Between the manipulator's saddle and the arm sliding under it is a 45 mm gap with rail bearings in it. Close that gap on both sides; two pieces a unit, 120 a year.

Measure from the saddle's front end and top face. Its side is 502 mm long with 10 mm corner chamfers, and 30 mm thick, in aluminium. The arm's top lies 75 mm down and its side runs 15 mm further in.

On one side only, two switches 20 mm wide hang at 196 and 292 mm, from 57 to 89 mm down, and stand through the cover's plane. Their carriers are held by M4 screws at 10 and 24 mm down. A chain bracket is held by M5 screws at 229 and 255 mm, 23 mm down. Both are screwed through the cover into the saddle.

This is a flat plate of 2 mm DC01, laser-cut and painted, with no bends. It is 478 mm long, which keeps it on the flat between the saddle's chamfers, and 73 mm high. It ends just above the level of the arm's top, and with the arm's side 15 mm further in, nothing rubs.

Two M5 screws near the ends hold it. Switch carriers and chain bracket clamp it as well, so it has their holes. Two notches, 21.5 mm wide, rise from the lower edge to 1.5 mm above the switches.

Only one side has switches, but I use the same piece on both. The far one has notches and holes it doesn't need, and the notches let in a little mist. In return there is one drawing and no left or right to mix up.

CAD program (build123d, mm):

```python
"""Skirt, placed on the side with the switches. The saddle's front end is at x = -562 and its top face at z = -715; x runs toward its rear end, z up."""

import itertools
from collections import defaultdict
from build123d import *

NEAR = (0, -1, 0)
UP = (0, 0, 1)
HANGING = (Align.CENTER, Align.CENTER, Align.MAX)


def row(count, pitch, middle=0):
    return [middle + (k - (count - 1) / 2) * pitch for k in range(count)]


def pairs(apart, *middles):
    return [value for middle in middles or (0,) for value in row(2, apart, middle)]


def grid(*axes):
    """Every point of the given x, y and z, each a number or a list."""
    return list(itertools.product(*[a if isinstance(a, (list, tuple)) else [a] for a in axes]))


def at(point, z_dir=UP, x_dir=None):
    return Plane(origin=point, x_dir=x_dir, z_dir=z_dir).location


def carried(places, points):
    """A hole pattern as it lies on each of the placed pieces."""
    return [tuple((place * Pos(point)).position) for place in places for point in points]


CLEARANCE = {3: 3.4, 4: 4.5, 5: 5.5, 6: 6.6, 8: 9, 10: 11, 12: 13.5}  # ISO 273 medium
COUNTERBORE = {3: 6, 4: 8.5, 5: 9.5, 6: 11, 8: 15, 10: 17.5, 12: 20}
EDGE_BREAK = 0.3  # on cut edges that a hand or a lead meets: plates are chamfered on the mill, sheets brushed, small pieces tumbled
SWITCH_L = 32
SWITCH_W = 20
GRINDING = 0.5
SLIM_SCREWS = 26
SHEET_T = 2
FOOT_TOP = -690.5
FOOT_T = 25 - GRINDING
FOOT_W = 430
SADDLE_T = 30
SADDLE_TOP = FOOT_TOP - FOOT_T
SKIRT_FROM, SKIRT_TO, SKIRT_H, SKIRT_SCREWS_X = -550, -72, 73, (-512, -110)
SKIRT_OUT = -FOOT_W / 2 - SHEET_T
STRIP_L = 89
STRIPS_X = (-366, -270)
STRIP_SCREWS_Z = (-10, -24)
STRIPS = [Pos(x, SKIRT_OUT, SADDLE_TOP) for x in STRIPS_X]
CHAIN_SHELF_X = -320
CHAIN_SHELF_SCREWS_Z = -738


def plane_y(y):
    return Plane.XZ.offset(-y)


def drill(points, out, d, depth):
    with Locations(*[at(p, out) for p in points]):
        Cylinder(d / 2, depth, align=HANGING, mode=Mode.SUBTRACT)


def screw_holes(points, out, size, depth, sink=0):
    drill(points, out, CLEARANCE[size], depth)
    if sink:
        drill(points, out, COUNTERBORE[size], sink)


def break_edges(piece, size, longer_than):
    """Breaks the square edges that laser or saw leave round a piece and its windows; with a size of 0 it stays as cut."""
    normals = defaultdict(list)
    for face in piece.faces() if size else ():
        for edge in face.edges().filter_by(lambda e: round(e.length, 2) > longer_than and not e.is_closed):
            normals[edge].append(face.normal_at(edge @ 0.5))
    if normals:
        chamfer([edge for edge, (one, *others) in normals.items() if any(abs(one.dot(other)) < 0.1 for other in others)], size)


edge = EDGE_BREAK

with BuildPart() as skirt:
    with BuildSketch(plane_y(-FOOT_W / 2)):
        with Locations(((SKIRT_FROM + SKIRT_TO) / 2, SADDLE_TOP - 1 - SKIRT_H / 2)):
            RectangleRounded(SKIRT_TO - SKIRT_FROM, SKIRT_H, 2)
        with Locations(*grid(STRIPS_X, SADDLE_TOP - STRIP_L)):  # notches for the switches
            Rectangle(SWITCH_W + 1.5, 2 * SWITCH_L + 3, mode=Mode.SUBTRACT)
    extrude(amount=SHEET_T)
    shelf = grid(pairs(SLIM_SCREWS, CHAIN_SHELF_X), SKIRT_OUT, CHAIN_SHELF_SCREWS_Z)
    screw_holes(grid(SKIRT_SCREWS_X, SKIRT_OUT, SADDLE_TOP - SADDLE_T / 2) + shelf, NEAR, 5, SHEET_T)
    screw_holes(carried(STRIPS, grid(0, 0, STRIP_SCREWS_Z)), NEAR, 4, SHEET_T)
    break_edges(skirt.part, edge, SHEET_T)

result = skirt.part
```
